A servo motor needs its first gear, 100,000 a year.

- Motor shaft: ground, 1.5 mm diameter, no flat or key. It ends 1.9 mm above the deck, which is the datum.
- Mating wheel: nylon, 47 teeth, module 0.3, 20 deg, shifted -0.3 module. Its axis is 8.4 mm away and its teeth stand 0.3 to 1.5 mm above the deck.
- Room: 4.7 mm diameter, closed 2.2 mm above the deck.
- Torque up to 2.4 mN m at stall, either way; about 13,600 rpm running.
- Greased; up to 50 °C.
- The finest gear-cutting tool available is module 0.3.

At module 0.3, centres of 8.4 mm allow 56 teeth in all, which leaves nine for the pinion. Nine teeth would be weak at the root, so they are shifted outward by 0.3 module. The tips reach 3.5 mm diameter and clear the room.

Only about 0.33 mm of material remains between tooth root and bore. A plastic ring that thin would relax on a plain shaft, so the pinion is brass, turned from bar and hobbed.

The bore is reamed to 1.48 mm. The 0.02 mm of interference stretches the ring by 1.4%. That is past yield but well within the brass's ductility, and the grip needs no key or glue.

At 1.8 mm long, the pinion overlaps the 1.2 mm wheel at both faces, so small errors in pressing depth do not cost tooth contact.

CAD program (build123d, mm):

```python
"""Pinion. z = 0 is its lower face, 0.1 mm above the deck."""

from collections import namedtuple
from math import acos, cos, degrees, pi, radians, sin, tan
from build123d import *

PIN_CENTRES = 8.4
Stage = namedtuple("Stage", "module pinion wheel angle shift addendum thinning backlash centres")
STAGE_1 = Stage(0.3, 9, 47, 20, 0.3, 1, 0.075, 0.2, PIN_CENTRES)
PINION_H = 1.8
PINION_BORE_D = 1.48
UP = (Align.CENTER, Align.CENTER, Align.MIN)


def polar(radius, angle):
    return radius * cos(radians(angle)), radius * sin(radians(angle))


def involute(angle):
    return tan(angle) - angle


def gear_plan(stage, teeth, shift, addendum, thinning, tooth_at):
    """Involute spur teeth with round roots; one tooth points at the given angle."""
    alpha, pitch = radians(stage.angle), stage.module * teeth / 2
    base, tip, root = pitch * cos(alpha), pitch + stage.module * (addendum + shift), pitch - stage.module * (1.25 - shift)
    foot = root + 0.25 * stage.module
    start = max(base, foot)

    def half(r):
        return degrees((pi / 2 + 2 * shift * tan(alpha) - thinning) / teeth + involute(alpha) - involute(acos(min(base / r, 1))))

    flank, step = (start, (start + tip) / 2, tip), 360 / teeth
    with BuildLine() as tooth:
        for side in (-1, 1):
            ThreePointArc(*[polar(r, side * half(r)) for r in flank])
            if start > foot:
                Line(polar(foot, side * half(start)), polar(start, side * half(start)))
        Line(polar(tip, -half(tip)), polar(tip, half(tip)))
        ThreePointArc(polar(foot, half(start)), polar(root, step / 2), polar(foot, step - half(start)))
    with BuildSketch() as plan:
        make_face([edge.rotate(Axis.Z, tooth_at + k * step) for k in range(teeth) for edge in tooth.edges()])
    return plan.sketch


def pinion_plan(stage, toward):
    return gear_plan(stage, stage.pinion, stage.shift, stage.addendum, stage.thinning, toward)


with BuildPart() as pinion:
    extrude(pinion_plan(STAGE_1, 180), PINION_H)
    Cylinder(PINION_BORE_D / 2, PINION_H, align=UP, mode=Mode.SUBTRACT)

result = pinion.part
```
